We need the top bar for the open side of a guard door, the side where it meets its twin. A machine beam enters the guard there at the hinge end, so this side has no upright at that end. From the hinge end the bar runs level for 620 mm to the door's outer top corner, where it meets a vertical 25.4 mm square tube at a right angle, flush outside. At the hinge end, a short cross bar of the same tube, centred 12.7 mm from the end, ties it sideways to the door's other frame. Roof mesh is welded to it too, and somebody may lean on it with 300 N. 180 are wanted each year.

The two ends have different jobs, so they are cut differently. The outer corner is mitred at 45° to close flush with the vertical tube. The hinge end has no upright to meet and is sawn square. That leaves a full side wall, 25.4 mm long, for welding the cross bar.

Tube of 25.4 x 1.2 mm in S235 matches the neighbouring bars. Held at the cross bar and at the corner, it sees at most 300 x 620/4 = 46.5 N m from a person leaning on its middle, about 54 MPa. That is far below the steel's 235 MPa yield, so no prop is needed where the beam comes in.

The bar has no holes; the mesh is welded to it, and it is powder-coated with the finished door.

The part in CadQuery (millimetres):

```python
"""Guard inner head.

x runs from the door's outer top corner (x = 0, mitred) to the hinge end (x = 620, square); y points down from the bar's top face.
"""

import math
import cadquery as cq

GUARD_TUBE = 25.4
GUARD_WALL = 1.2
GUARD_IN, GUARD_OUT, GUARD_TOP = 1115, 1735, 1470
BROW, CROWN = (GUARD_OUT, GUARD_TOP), (GUARD_IN, GUARD_TOP)


def tan(degrees):
    return math.tan(math.radians(degrees))


def square_bar(size, r, length):
    return (
        cq.Workplane("YZ", origin=(0, GUARD_TUBE / 2, 0))
        .rect(size, size)
        .extrude(length)
        .edges("|X")
        .fillet(r)
    )


start, end, first = BROW, CROWN, 45
length, t = math.dist(start, end), GUARD_TUBE

bar = square_bar(t, 2 * GUARD_WALL, length).cut(
    square_bar(t - 2 * GUARD_WALL, GUARD_WALL, length)
)

mitre = (
    cq.Workplane("XY")
    .polyline([(-t * tan(first), -t), (2 * t * tan(first), 2 * t), (-t * tan(first), 2 * t)])
    .close()
    .extrude(t, both=True)
)

result = bar.cut(mitre)
```
